Please design the visible top surface of a round household robot. It lies on a flat deck of 137.5 mm radius inside a rim of 144.3 mm radius. Datum is the robot's centre on the deck, y forward. The rim's top is 2.5 mm above the deck; stay within 3 mm. The front half of the rim belongs to the bumper: its radius is 144.5 mm at the top, and a knock moves it up to 4 mm inward. It must not touch your part.

A fixed turret collar of 85 mm diameter comes through at y = 18. A rocking key panel, 54 × 23 mm with round ends, comes through at y = 96 and must never rub. Its two pivot pins, 2 mm thick, lie in open grooves of the deck at x = 0, which reach 15 mm to the front and rear of y = 96. The pins' tops are 0.1 mm below the deck, and your part keeps them down. The deck is 3 mm thick and has three through slots, 4.6 × 3.2 mm, long side radial, at (±100, 40) and (0, −110). Use them for centring.

It gets hands, dust and light scratches, and no structural load. It should look finished, with a smooth area running rearward from the turret. We need 200,000 a year.

This is a cosmetic part with a large face, so I mould it in ABS, 280 mm across and 2.5 mm thick at the crests of its ribs, level with the rim. Its edge stands 4.5 mm inside the bumper's, so a full knock still leaves 0.5 mm. Plain gloss would show every scratch and sink mark. I cover the face with concentric ribs at 2 mm pitch, 0.4 mm deep; their sloping flanks release straight from the mould.

The smooth inlay is part of the same moulding, 95 mm wide and 191.5 mm long with round ends. A seam 0.8 mm wide and 0.7 mm deep separates it from the ribs, so it reads as its own panel without a second part.

The turret hole leaves 0.3 mm all round. The key opening leaves 0.4 mm, because that panel moves. Three pegs, 2.9 mm at the tip, enter the radial slots: each can slide outward but not sideways, so the plate stays centred however the two mouldings shrink. The rear peg stands under the smooth inlay. If solid, it would be 3 mm thick at its root against a wall of 2.6 mm, and would leave a sink mark where nothing hides it. So I core all three pegs from the tip, 1.4 mm wide and 2.5 mm deep, which leaves them a wall of 0.7 to 0.8 mm. The flat underside keeps the key panel's pivots in their grooves and leaves the rest of the deck for bonding. The glue must stay 5 mm clear of those grooves and of the key opening, or it may lock the keys.

The part in CadQuery (millimetres):

```python
"""Top plate."""

import math
import cadquery as cq

DRAFT = 1.0  # degrees
PLATE_R, PLATE_T = 140, 2.5
RIB_PITCH, RIB_DEPTH = 2, 0.4  # concentric ribs
TURRET_Y = 18
COLLAR_R = 42.5
INLAY_W, INLAY_END_Y, INLAY_SEAM = 95, -126, (0.8, 0.7)  # width and depth of the seam round it
KEY_Y = 96
KEY_SIZE = (54, 23)
PLATE_PEGS = [(-100, 40), (100, 40), (0, -110)]


def lean(depth):
    return abs(depth) * math.tan(math.radians(DRAFT))


def inlay(grow, z0, z1):
    length = TURRET_Y + INLAY_W / 2 - INLAY_END_Y
    middle = (TURRET_Y + INLAY_W / 2 + INLAY_END_Y) / 2
    return (
        cq.Workplane("XY", origin=(0, middle, z0))
        .slot2D(length + 2 * grow, INLAY_W + 2 * grow, 90)
        .extrude(z1 - z0)
    )


crests = [PLATE_R - 1 - k * RIB_PITCH for k in range(PLATE_R // RIB_PITCH - 12)]
ribs = [point for r in crests for point in ((r, PLATE_T), (r - RIB_PITCH / 2, PLATE_T - RIB_DEPTH))]
plate = (
    cq.Workplane("XZ")
    .polyline([(0, 0), (PLATE_R, 0), (PLATE_R, PLATE_T - 0.6), *ribs, (0, PLATE_T - RIB_DEPTH)])
    .close()
    .revolve(360, (0, 0, 0), (0, 1, 0))
)

# the seam, then the smooth inlay
plate = plate.cut(inlay(INLAY_SEAM[0], PLATE_T - INLAY_SEAM[1], PLATE_T + 1))
plate = plate.union(inlay(0, 0.5, PLATE_T + 0.1))

collar = cq.Workplane("XY", origin=(0, TURRET_Y, -1)).circle(COLLAR_R + 0.3).extrude(6)
key = cq.Workplane("XY", origin=(0, KEY_Y, -1)).slot2D(KEY_SIZE[0] + 0.8, KEY_SIZE[1] + 0.8).extrude(6)
plate = plate.cut(collar).cut(key)

pegs = (
    cq.Workplane("XY", origin=(0, 0, -2.5))
    .pushPoints(PLATE_PEGS)
    .circle(2.9 / 2)
    .extrude(3, taper=-DRAFT)
)
# cored against sink marks, above all in the smooth inlay
cores = (
    cq.Workplane("XY", origin=(0, 0, -3))
    .pushPoints(PLATE_PEGS)
    .circle(1.4 / 2 + lean(3))
    .extrude(3, taper=DRAFT)
)
plate = plate.union(pegs).cut(cores)

result = plate
```
